Design the rear wall of a ward-cart drawer that holds 22 kg of bottles and packs. Datum: top of the drawer's floor at its rear edge, at mid-width.
- Floor and sides are one piece of 0.9 mm steel. The sides are 567.8 mm apart inside and 136 mm high; their rims are plain for 15 mm from each end.
- The wall's outer face is flush with the floor's rear edge; behind it 38 mm is free.
- The next drawer's underside is 157 mm above the floor, and must pass freely.
- When the drawer is shoved shut, the contents push back with about 220 N.
- Gloved hands reach in over the rim, and the inside is wiped with alcohol.
- 4,000 a year.

A plain folded wall is enough here, in the same 0.91 mm steel as the box, so that it spot welds well and takes the same powder coat. Laser cutting suits a simple outline with no holes.

Its top lines up with the sides at 136 mm, 21 mm below the next drawer. An open hem along it hides the cut edge from gloves and stiffens the rim against the contents' 220 N.

The load leaves through three laps, one on the floor and one at each side. They are 14 mm deep, about 12 mm of it flat, which gives the electrodes room. The upright laps stop at 127.7 mm, just under the lower edge of the hem, because the punch that bends them has to pass it.

The part in OpenSCAD (millimetres):

```openscad
// Medium back.

$fn = 96;

T20 = 0.91;
BEND_R = 1.2;
HEM_R = 0.5;
HEM = 7;
FRONT_W = 590;
GAP = 3;
HEIGHT = 155;
LAP = 14;
SIDE_LOWER = 18;
SIDE_SPACE = 13.2;
WALL_X = FRONT_W / 2 + GAP;
BOX_W = 2 * (WALL_X - SIDE_SPACE);

// Points of an arc about c, from angle a to angle b.
function arc(c, r, a, b) =
    let (n = ceil($fn * abs(b - a) / 360))
    [for (i = [0 : n]) let (t = a + (b - a) * i / n) c + r * [cos(t), sin(t)]];

// Spot welded into the body by three laps; the upright ones end under the hem, which the punch must pass.
module make_drawer_back(height) {
    width = BOX_W - 2 * T20;
    edge = BEND_R + T20;
    rim = height - SIDE_LOWER - HEM_R - 2 * T20;
    side = rim - HEM;
    r = HEM_R + T20;
    x = width / 2;

    // the wall with its bottom lap and its open hem
    rotate([90, 0, 90])
        linear_extrude(height = 2 * (x - edge), center = true)
            polygon(concat(
                [[LAP, 0]],
                arc([edge, edge], edge, 270, 180),
                arc([r, rim], r, 180, 0),
                [[2 * r, rim + r - HEM], [2 * r - T20, rim + r - HEM]],
                arc([r, rim], HEM_R, 0, 180),
                arc([edge, edge], BEND_R, 180, 270),
                [[LAP, T20]]
            ));

    // the upright laps
    translate([0, 0, edge])
        linear_extrude(height = side - edge)
            polygon(concat(
                [[x, LAP]],
                arc([x - edge, edge], edge, 0, -90),
                arc([edge - x, edge], edge, 270, 180),
                [[-x, LAP], [T20 - x, LAP]],
                arc([edge - x, edge], BEND_R, 180, 270),
                arc([x - edge, edge], BEND_R, -90, 0),
                [[x - T20, LAP]]
            ));
}

make_drawer_back(HEIGHT);
```
